This disc closes the top of a magnetic piston in a 25 mm bore, seals it with a 22 x 1.5 O-ring and guides it with a split ring (23.3 mm inside, 1.8 mm wide), as far as possible from a second guide at z = -4.9 mm. From its underside at z = 0, it centres on a steel sleeve's 23.1 mm end, 1 mm long, and on a core's 7.95 mm spigot that ends at z = 2.3, sealed by an 8 x 1 O-ring and held by an M4 button screw; it must not link sleeve and core magnetically. At the top of the stroke a fixed steel ring, 14.4 to 19.5 mm across, reaches down to z = 4, a rubber stop (8.2 to 14.2 mm) meets the disc at z = 5.5 with 442 N at 0.9 MPa, and a 1 mm air hole opens at z = 7.3 and must stay free; 3,000 a year.

Aluminium keeps sleeve and core magnetically apart and the piston light. The disc is turned, with skirt, both outer grooves and spigot bore in one chucking, so seal and guide run true to the sleeve.

The rim rises to z = 7.8, which puts the guide groove at 4.7 to 6.7 and spreads the guides 10.6 mm apart. Its top has a 0.8 mm ramp at 45 degrees. This stands in front of the air hole and leaves it open, and it also spreads the guide ring during fitting.

Between rim and hub, a recess from 13.6 to 20.6 mm goes down to z = 3.5 and clears the fixed steel ring by 0.5 mm. The hub meets the stop over about 92 mm², so 442 N gives 4.8 MPa.

The seal groove has a 22.3 mm floor. That leaves 1.35 mm for a 1.5 mm cord, a 10% squeeze chosen for low friction.

The model, in FreeCAD:

```python
"""Piston disc. Its tall rim carries the seal and the upper wear ring, and passes round the latch disc. Origin: the middle of its underside."""

import FreeCAD as App
import Part
from FreeCAD import Vector

HEIGHT = 52
BORE = 25
STROKE = 17.5
COVER_T = 3
PAD_T = 3
BODY_L = HEIGHT - COVER_T - PAD_T
POLE_GAP = 0.3
PILOT = 0.05  # play of a spigot that centres, on the diameter
CLEAR = 0.1  # play of a piece that only drops in
WIDE_CLEAR = 0.2  # play of a soft piece, or of a stack of turned ones
END_GAP = 0.5  # metal stays this far from metal at both ends of the stroke
EDGE = 0.3  # lead-in chamfer, 45 degrees
PISTON_SEAL_DEPTH = 1.35  # its radial room: 10% squeeze
STEP_SEAL_DEPTH = 0.8  # radial room of the 1 mm cords: 20% squeeze
STEP_SEAL_L = 1.3
HOLD_PORT_Z = BODY_L - 9
ORIFICE_D = 1  # behind the hold port: throttles its air, in and out
ORIFICE_RISE = 1.3  # above the port's axis, so that it opens over the lifted piston's wear ring
ORIFICE_Z = HOLD_PORT_Z + ORIFICE_RISE
JOINING_SEAT_L = 1.5
JOINING_LAND = 0.5  # on each side of the seal's groove
JOINING_GROOVE_Z = JOINING_SEAT_L + JOINING_LAND
JOINING_T = JOINING_GROOVE_Z + STEP_SEAL_L + JOINING_LAND
MAGNET_L = 13.5
SPIGOT_D = 8
SPIGOT_L = 2.4  # the disc is screwed down on its end
SPIGOT_BORE_L = SPIGOT_L - CLEAR
PLATE_T = 0.6
PLATE_PILOT_L = 0.6
CORE_L = PLATE_T + PLATE_PILOT_L + MAGNET_L + CLEAR  # to the foot of the spigot
PISTON_D = 24.7
WEAR_PLAY = 0.1  # on the diameter; 0.03 to 0.15 with the coats, a bore within 0.01, grooves within 0.02 and walls within 0.015
WEAR_RING_D = BORE - WEAR_PLAY
WEAR_RING_T = 0.8
WEAR_RING_W = 1.8
WEAR_GROOVE_D = WEAR_RING_D - 2 * WEAR_RING_T
WEAR_GROOVE_W = WEAR_RING_W + WIDE_CLEAR
RAMP = 0.8  # 45 degrees; starts inside a wear ring's bore and spreads it
RAMP_LAND = 0.3
SLEEVE_PILOT_D = PISTON_D - 2 * RAMP
SLEEVE_PILOT_L = 1
DISC_SKIRT_L = SLEEVE_PILOT_L - WIDE_CLEAR
PISTON_GROOVE_Z = 1.2
PISTON_GROOVE_D = BORE - 2 * PISTON_SEAL_DEPTH
PISTON_GROOVE_W = 2
DISC_RECESS_D = 20.6  # ring recess for the latch disc
DISC_HUB_D = 13.6  # meets the upper damper
DISC_HUB_L = 5.5
DISC_SCREW_HOLE = 4.5
DISC_COUNTERBORE_D = 8
DISC_COUNTERBORE = 2
LATCH_RING_L = 2
BODY_Z = PAD_T + COVER_T
CORE_Z = POLE_GAP + JOINING_T + END_GAP
DISC_Z = CORE_Z + CORE_L + SPIGOT_L - SPIGOT_BORE_L
DISC_L = BODY_Z + ORIFICE_Z + ORIFICE_D / 2 - STROKE - DISC_Z  # lifted, its top ramp stands before the orifice
DISC_GROOVE_Z = DISC_L - RAMP - RAMP_LAND - WEAR_GROOVE_W
DISC_RECESS_Z = DISC_HUB_L - LATCH_RING_L
CORE_SEAL_STEP_D = SPIGOT_D + 2 * STEP_SEAL_DEPTH


def half_section(*corners):
    """Half section of a turned piece on the XZ plane. Corners are (diameter, height)."""
    points = [Vector(d / 2, 0, z) for d, z in corners]
    return Part.Face(Part.makePolygon(points + points[:1]))


section = half_section(
    # spigot bore and seal step
    (DISC_SCREW_HOLE, SPIGOT_BORE_L),
    (SPIGOT_D, SPIGOT_BORE_L),
    (SPIGOT_D, STEP_SEAL_L + EDGE),
    (SPIGOT_D + 2 * EDGE, STEP_SEAL_L),
    (CORE_SEAL_STEP_D, STEP_SEAL_L),
    (CORE_SEAL_STEP_D, EDGE),
    (CORE_SEAL_STEP_D + 2 * EDGE, 0),
    # skirt
    (SLEEVE_PILOT_D + PILOT, 0),
    (SLEEVE_PILOT_D + PILOT, EDGE - DISC_SKIRT_L),
    (SLEEVE_PILOT_D + PILOT + 2 * EDGE, -DISC_SKIRT_L),
    (PISTON_D, -DISC_SKIRT_L),
    # seal groove
    (PISTON_D, PISTON_GROOVE_Z),
    (PISTON_GROOVE_D, PISTON_GROOVE_Z),
    (PISTON_GROOVE_D, PISTON_GROOVE_Z + PISTON_GROOVE_W),
    (PISTON_D, PISTON_GROOVE_Z + PISTON_GROOVE_W),
    # wear ring groove
    (PISTON_D, DISC_GROOVE_Z),
    (WEAR_GROOVE_D, DISC_GROOVE_Z),
    (WEAR_GROOVE_D, DISC_GROOVE_Z + WEAR_GROOVE_W),
    (PISTON_D, DISC_GROOVE_Z + WEAR_GROOVE_W),
    # top of the rim
    (PISTON_D, DISC_L - RAMP),
    (PISTON_D - 2 * RAMP, DISC_L),
    (DISC_RECESS_D + 2 * EDGE, DISC_L),
    (DISC_RECESS_D, DISC_L - EDGE),
    # recess, hub and counterbore
    (DISC_RECESS_D, DISC_RECESS_Z),
    (DISC_HUB_D, DISC_RECESS_Z),
    (DISC_HUB_D, DISC_HUB_L),
    (DISC_COUNTERBORE_D, DISC_HUB_L),
    (DISC_COUNTERBORE_D, DISC_HUB_L - DISC_COUNTERBORE),
    (DISC_SCREW_HOLE, DISC_HUB_L - DISC_COUNTERBORE),
)
disc = section.revolve(Vector(0, 0, 0), Vector(0, 0, 1), 360)

result = disc
Part.show(result)
```
